Keep a drive pinion from dropping off the motor shaft that it hangs on, shaft end down.

- Shaft: 32 mm, with an M8 thread in its end.
- Pinion: bored 32 mm, with a recess 42 mm wide and 22 mm deep in its lower face. The recess's floor is level with the shaft's end.
- An M8 cap screw with a wedge lock washer, 13.5 mm across and 2.5 mm thick, holds the part; the screw's head is 8 mm high.
- Nothing may stand out of the recess.
- The pinion weighs about 1.8 kg, and shocks reach 13 g. Its spur teeth give no thrust.
- Greased, closed gear case. 200 are needed each year.

The load is small: 1.8 kg × 13 × 9.81 = 230 N. A plain disc will do, turned and parted off from C45 bar.

Its diameter is 40 mm, which leaves 1 mm all round in the recess and laps the pinion's floor by 4 mm beyond the 32 mm bore. The 9 mm hole passes the M8 screw.

At 6 mm thick it stays flat under the screw. With the lock washer and the head the stack is 6 + 2.5 + 8 = 16.5 mm, so 5.5 mm of the recess stays free below.

C45 is left unhardened, so that the lock washer's ribs can bite into it. The outer edges have 0.5 mm chamfers, and both faces are alike, so it can't go in the wrong way round.

The part in build123d (millimetres):

```python
"""End washer."""

from collections import namedtuple
from math import radians, tan
from build123d import *

Turned = namedtuple("Turned", "outside inside grooves grooves_in recesses", defaults=((), (), (), ()))
LEAD_IN = 1
RECESS_W, RECESS_RAMP = 9, 20  # floor and angle of recesses turned into a piece's side; this one has none
END_WASHER_T = 6


def plain(d, z0, z1, edge=LEAD_IN):
    return [(d, z0, edge), (d, z1, edge)]


END_WASHER = Turned(plain(40, 0, END_WASHER_T, 0.5), [(9, 0), (9, END_WASHER_T)])


def aim(at, way, across=None):
    """The place at a point whose z looks along way, and whose x along across."""
    return Plane(at, x_dir=across, z_dir=way).location


def contours(shape):
    """Outside and inside of a turned shape as (radius, z), with their chamfers."""
    inside = shape.inside or [(0, shape.outside[0][1]), (0, shape.outside[-1][1])]
    loop = [*shape.outside, *reversed(inside)]
    corners = [Vector(point[0] / 2, point[1]) for point in loop]
    sides = [], []
    for k, (point, corner) in enumerate(zip(loop, corners)):
        neighbours = corners[k - 1], corners[(k + 1) % len(loop)]
        cut = [corner + (other - corner).normalized() * point[2] for other in neighbours] if len(point) == 3 else [corner]
        sides[k >= len(shape.outside)].extend((p.X, p.Y) for p in cut)
    return sides[0], sides[1][::-1]


def recess_outline(face, floor, z):
    """As (radius, z), with z rising."""
    half, ramp = RECESS_W / 2, abs(face - floor) / 2 / tan(radians(RECESS_RAMP))
    return [(face / 2, z - half - ramp), (floor / 2, z - half), (floor / 2, z + half), (face / 2, z + half + ramp)]


def half_section(shape):
    outside, inside = contours(shape)
    rim = max(r for r, z in outside)
    with BuildSketch(Plane.XZ) as sketch:
        Polygon(*outside, *reversed(inside), align=None)
        for grooves, mouth in ((shape.grooves, rim), (shape.grooves_in, 0)):
            for d, z0, z1 in grooves:
                with Locations(((d / 2 + mouth) / 2, (z0 + z1) / 2)):
                    Rectangle(abs(d / 2 - mouth), z1 - z0, mode=Mode.SUBTRACT)
        for recess in shape.recesses:
            Polygon(*recess_outline(*recess), align=None, mode=Mode.SUBTRACT)
    return sketch.sketch


def drill(holes):
    cutters = []
    for hole in holes:
        tip = hole.depth + hole.d / 2 / tan(radians(hole.point / 2))
        mouth = [(hole.tap / 2, 0), (hole.tap / 2, hole.thread), (hole.d / 2, hole.thread)] if hole.tap else [(hole.d / 2, 0)]
        section = Wire.make_polygon([(r, 0, z) for r, z in dict.fromkeys([(0, 0), *mouth, (hole.d / 2, hole.depth), (0, tip)])])
        cutters.append(aim(hole.at, hole.along) * Solid.revolve(Face(section), 360, Axis.Z))
    if cutters:
        add(cutters, mode=Mode.SUBTRACT)


shape = END_WASHER
holes = ()

with BuildPart() as piece:
    revolve(half_section(shape), Axis.Z)
    drill(holes)

result = piece.part
```
